The forearm of a painting robot turns in two bearings. This part holds the rear one and carries the collar that holds the front one. Datum: the elbow housing's front face and the forearm axis, y up, x to the right as seen from the front.

- Housing: M8 threads at (±114, −38), (±186, 0), (±194, 76), (±120, 109), (±62, 109), (34, −113), (−30, −113), (−94, −113); a tight round 8 mm pin at (146, −22) and a relieved one at (−146, −22).
- Rear bearing: 90 × 115 × 13, from 2 to 15 mm, pressed in. The front bearing alone fixes the forearm lengthwise.
- Three pinion bearings, 37 mm outside, from 0 to 7 mm, 84 mm off the axis at 10°, 90° and 170°; they slide in.
- Collar: seats at 297 mm, with a 169.85 mm spigot 8 mm long, a 220 mm flange and twelve M8 screws on a 200 mm circle, at 12°, 36° and 60° above and below the x axis on each side.
- Gear room: the housing's front face opens into the greased room of the gears, up to 114 mm to each side, 114 mm above the axis and 80 mm below it. This part closes it.
- Drains: two M8x1 screw plugs in the underside, 36 and 192 mm forward.

The forearm is up to 96 mm thick inside. Worst bending is 3,070 N m, twist 175 N m. It must come off for repair. Keep it light. 300 a year.

A large flange, a long hollow body and a round seat at the far end suggest one casting. A356 in sand keeps it light at 300 a year, and both ends are then machined.

The body has a 164 mm cored bore and walls of at least 12 mm. Even a plain ring of that size takes 3,070 N m at 11 MPa, so stiffness and casting set the wall, not strength.

The flange is 16 mm thick. The rear bearing's seat runs 1 mm deeper than the bearing, so its ring never touches bottom and the front bearing alone places the forearm. The pinion seats are 0.02 mm over size, so the rings slide in as the part goes on. They are 8 mm deep, and the reliefs behind them go to 9.5 mm. In seats of 7 mm, no more than the bearings' width, a pinion that stands slightly too far forward would jam its ring against the bottom before the flange closes.

Two reamed holes find the housing's pins. Since the round one fits tightly, two M8 jacking threads in the flange push the part off again. At the front the body flares to 220 mm round a 170 mm bore for the collar's spigot. Two rounded ribs run forward from the flange along the body.

The flange's front stays as cast, too rough for the heads of the thirteen screws to the housing. So each has a 15 mm spot face, cut from behind through its hole until clean and at most 1 mm deep. The model shows the full 1 mm, which leaves 15 mm of flange under the heads.

The model, in CadQuery:

```python
"""Barrel. The origin lies on the forearm axis, 124 mm behind the housing's front face; y is up and z runs forward."""

import math
import cadquery as cq

STOCK = 3
DRAFT_ANGLE = 1.2
DRAFT = math.tan(math.radians(DRAFT_ANGLE))
LEAD_IN = 0.8  # chamfer at the mouth of a seat
TIGHT = 0.02  # a pressed ring's seat is this much under its outside, and a sliding ring's this much over
PITCH, CLEARANCE = 1.25, 9  # M8
PLUG_THREAD = 8  # DIN 908 M8x1 grease plugs
CENTRE = ((0, 0),)


def polar(radius, angle):
    return radius * math.cos(math.radians(angle)), radius * math.sin(math.radians(angle))


def arc_of(radius, angles):
    return tuple(polar(radius, angle) for angle in angles)


def mirrored(half):
    """Points or circles of the +x side, followed by those of the -x side."""
    return (*half, *((-x, *rest) for x, *rest in reversed(half)))


def rectangle(x0, x1, y0, y1, r):
    return (x1 - r, y0 + r, r), (x1 - r, y1 - r, r), (x0 + r, y1 - r, r), (x0 + r, y0 + r, r)


PILOT = 8
GEAR_FACE = 124
GEAR_BOX = mirrored(((70, -56, 16), (192, 0, 16), (192, 74, 16), (118, 104, 18)))
WRIST_CENTRES = 2 * (62 + 22) / 2
WRIST_DRIVE_ANGLES = (10, 90, 170)
WRIST_DRIVES = arc_of(WRIST_CENTRES, WRIST_DRIVE_ANGLES)
GEAR_PLANE = 106
GEAR_HUB = 20
OUTER_BEARING = (90, 115, 13)
PINION_BEARING = (25, 37, 7)
OUTER_BEARING_Z = GEAR_PLANE + GEAR_HUB
BARREL_FLANGE, BARREL_NECK, BARREL_END, BARREL_BORE = 140, 400, 421, 170
BARREL_OUTLINE = ((52, -88, 6), (8, 0, 92), (-8, 0, 92), (-52, -88, 6))
BARREL_LIP = rectangle(-112, 76, -126, -40, 8)
BARREL_RIBS, BARREL_RIB_D, BARREL_RIB_END, BARREL_BOSS = mirrored(((66, 48),)), 46, 340, rectangle(-134, 134, 27, 70, 18)
BARREL_BOLTS = (*mirrored(((114, -38), (186, 0), (194, 76), (120, 109), (62, 109))), (34, -113), (-30, -113), (-94, -113))
DOWEL_D = 8
DOWELS = mirrored(((146, -22),))
JACK_THREADS = mirrored(((166, 28),))
COLLAR_D = 220
COLLAR_BOLTS = mirrored(arc_of(100, range(-60, 61, 24)))
BARREL_PORTS = ((-28, 316), (-8, 160))


def outline(circles, z=0, inset=0):
    """A closed wire of circles (x, y, radius) and their tangents, anticlockwise."""
    circles = [(x, y, r - inset) for x, y, r in circles]
    pairs = list(zip(circles, [*circles[1:], circles[0]]))
    normals = [math.atan2(b[1] - a[1], b[0] - a[0]) - math.acos((a[2] - b[2]) / math.dist(a[:2], b[:2])) for a, b in pairs]

    def rim(circle, angle):
        return circle[0] + circle[2] * math.cos(angle), circle[1] + circle[2] * math.sin(angle)

    path = cq.Workplane("XY", origin=(0, 0, z)).moveTo(*rim(circles[0], normals[-1]))
    for (here, following), before, after in zip(pairs, [normals[-1], *normals], normals):
        turn = (after - before) % math.tau
        path = path.threePointArc(rim(here, before + turn / 2), rim(here, after)).lineTo(*rim(following, after))
    return path.close()


def slab(circles, z0, z1):
    return outline(circles, z0).extrude(z1 - z0)


def lofted(circles, *sections):
    """A ruled loft through (z, inset) sections of one outline."""
    wires = [outline(circles, z, inset).val() for z, inset in sections]
    return cq.Workplane(obj=cq.Solid.makeLoft(wires, True))


def drafted(circles, z0, z1):
    """A slab that narrows from z0 toward z1."""
    return lofted(circles, (z0, 0), (z1, DRAFT * abs(z1 - z0)))


def spun(corners, points=CENTRE):
    """A closed (diameter, z) profile revolved about z, at each of the points."""
    solid = (
        cq.Workplane("XZ")
        .polyline([(d / 2, z) for d, z in corners])
        .close()
        .revolve(360, (0, 0), (0, 1))
        .val()
    )
    return cq.Workplane("XY").pushPoints(points).eachpoint(lambda location: solid.moved(location))


def seat(z, way, d, depth, points=CENTRE):
    """The cutter for a bearing or pilot seat with a chamfered mouth at z."""
    mouth, bottom = z + way, z - way * depth
    return spun(((0, mouth), (d + 2 * LEAD_IN + 2, mouth), (d, z - way * LEAD_IN), (d, bottom), (0, bottom)), points)


def barrel_outside():
    boss = drafted(BARREL_BOSS, BARREL_FLANGE, BARREL_FLANGE + 20).faces(">Z").edges().fillet(8)
    collar = spun((
        (0, BARREL_NECK - 26), (182, BARREL_NECK - 26), (204, BARREL_NECK - 6), (COLLAR_D - 4, BARREL_NECK),
        (COLLAR_D, BARREL_NECK), (COLLAR_D - 2 * DRAFT * (BARREL_END - BARREL_NECK), BARREL_END), (0, BARREL_END)))
    ribs = spun((
        (0, BARREL_FLANGE), (BARREL_RIB_D, BARREL_FLANGE), (BARREL_RIB_D, BARREL_RIB_END),
        (BARREL_RIB_D / 2, BARREL_RIB_END + 24), (0, BARREL_RIB_END + 24)), BARREL_RIBS)
    return (
        slab(BARREL_OUTLINE, BARREL_FLANGE, BARREL_NECK)
        .union(slab(rectangle(-45, 45, 60, 101, 12), BARREL_FLANGE, BARREL_NECK))
        .union(lofted(BARREL_OUTLINE, (BARREL_FLANGE - 1, -9), (BARREL_FLANGE + 3, -2.5), (BARREL_FLANGE + 10, 0.3)))
        .union(collar)
        .union(ribs)
        .union(boss)
        .union(drafted(GEAR_BOX, BARREL_FLANGE, GEAR_FACE))
        .union(drafted(BARREL_LIP, BARREL_FLANGE, GEAR_FACE))
    )


def barrel_room():
    bore, mouth, floor = BARREL_BORE - 2 * STOCK, OUTER_BEARING[1] - 7, BARREL_FLANGE + 6
    return (
        cq.Workplane("XZ")
        .moveTo(0, GEAR_FACE - STOCK)
        .lineTo(mouth / 2, GEAR_FACE - STOCK)
        .lineTo(mouth / 2, floor)
        .lineTo(bore / 2 - 8, floor)
        .tangentArcPoint((bore / 2, floor + 8), relative=False)
        .lineTo(bore / 2, BARREL_END + STOCK)
        .lineTo(0, BARREL_END + STOCK)
        .close()
        .revolve(360, (0, 0), (0, 1))
    )


barrel = barrel_outside().cut(barrel_room())

# bearing seats and collar pilot
barrel = (
    barrel
    .cut(seat(GEAR_FACE, -1, OUTER_BEARING[1] - TIGHT, OUTER_BEARING_Z + OUTER_BEARING[2] + 1 - GEAR_FACE))
    .cut(seat(GEAR_FACE, -1, PINION_BEARING[1] + TIGHT, PINION_BEARING[2] + 1, WRIST_DRIVES))  # the outer rings slide in, with 1 mm to spare at the bottom
    .cut(seat(BARREL_END, 1, BARREL_BORE, PILOT + 2))
)

gear_face = cq.Workplane("XY", origin=(0, 0, GEAR_FACE))
spot_faces = cq.Workplane("XY", origin=(0, 0, BARREL_FLANGE - 1))
underside = cq.Workplane("XZ", origin=(0, -94, 0))

# pinion reliefs
barrel = (
    barrel.copyWorkplane(gear_face)
    .pushPoints(WRIST_DRIVES)
    .circle((PINION_BEARING[1] - 4) / 2)
    .cutBlind(PINION_BEARING[2] + 1 + 1.5)
)

# spot faces, cut from behind until clean, at most 1 mm into the flange
barrel = barrel.copyWorkplane(spot_faces).pushPoints(BARREL_BOLTS).circle(15 / 2).cutBlind(2)

# barrel bolts, dowel holes and jacking threads
flange = BARREL_FLANGE - GEAR_FACE
barrel = barrel.copyWorkplane(gear_face).pushPoints(BARREL_BOLTS).circle(CLEARANCE / 2).cutBlind(flange + 2)
barrel = barrel.copyWorkplane(gear_face).pushPoints(DOWELS).circle(DOWEL_D / 2).cutBlind(flange + 1)
barrel = barrel.copyWorkplane(gear_face).pushPoints(JACK_THREADS).circle(8 / 2).cutBlind(19)

# collar threads
core, thread_end = 8 - PITCH, BARREL_END - 16
bottom = thread_end - 2 * PITCH
barrel = barrel.cut(spun((
    (0, BARREL_END + 0.3), (8, BARREL_END + 0.3), (8, thread_end),
    (core, thread_end), (core, bottom), (0, bottom - 0.3 * core)), COLLAR_BOLTS))

# drain
barrel = barrel.copyWorkplane(underside).pushPoints(BARREL_PORTS).circle(PLUG_THREAD / 2).cutBlind(-20)

result = barrel
```
